This is the middle leg of a three-phase transformer core, between two yokes that run past it on both sides to the outer legs. The yokes are 32 mm high and 54 mm deep, with 119 mm between them; they are stacked from strips along with the leg, may be notched for it, but must stay in one piece from side to side. No bolt passes the core here. A coil former with a bore of 33 × 55 mm slides over the leg. At 0.55 V a turn and 50 Hz the flux density may reach 1.5 T. Output is 1,200 cores a year, without a lamination die.

The joint with the yokes decides this leg. Ending every strip square at the window would put one straight gap across all 54 mm of the stack. Running strips right through the yoke would cut the yoke in two.

So the packets alternate. Six are plain strips 119 mm long. The six between them carry a 90° point at each end, 16 mm high, that enters a notch in the yoke and leaves 16 mm of yoke whole beyond its tip. The gaps of neighbouring packets are thus staggered, and the two flanks of a point give 45 mm of joint where a square end gives 32.

The section is 32 × 54 mm, 0.5 mm clear of the former all round. At 96% steel that is 1,660 mm², and 0.55 / (4.44 × 50 × 0.00166) = 1.5 T. All strips are sheared from 0.5 mm electrical steel, with straight cuts only. At 96% steel the 54 mm hold 104 sheets: eight packets of nine and four of eight, with the same count in the yokes' packets beside them. Nine in all twelve would stand 56 mm high and not enter the former. There are no holes, as no bolt passes here.

The model, in build123d:

```python
"""Centre limb."""

from build123d import *

LIMB = 32
STACK = 54
WINDING_H = 104
PACKER_T = 4
CHEEK_T = 1
CUSHION_SET = 2.5
COIL_H = WINDING_H + 2 * (PACKER_T + CHEEK_T)
WINDOW_H = COIL_H + 2 * CUSHION_SET
PACKET = 4.5  # mean of packets of eight and nine sheets of 0.5; every other packet is pointed, and the leg is drawn as one block
PACKET_Y = [(k + 0.5) * PACKET - STACK / 2 for k in range(round(STACK / PACKET))]


def mitre_points(z, way, mode):
    """The points of every other packet of the centre limb, or their notches in a yoke."""
    with BuildSketch(*[Plane.XZ.offset(-y) for y in PACKET_Y[::2]], mode=Mode.PRIVATE) as points:
        Polygon((-way * LIMB / 2, z), (way * LIMB / 2, z), (0, z + way * LIMB / 2), align=None)
    extrude(points.sketch, PACKET / 2, both=True, mode=mode)


with BuildPart() as limb:
    Box(LIMB, STACK, WINDOW_H)
    for way in (-1, 1):
        mitre_points(way * WINDOW_H / 2, way, Mode.ADD)

result = limb.part
```
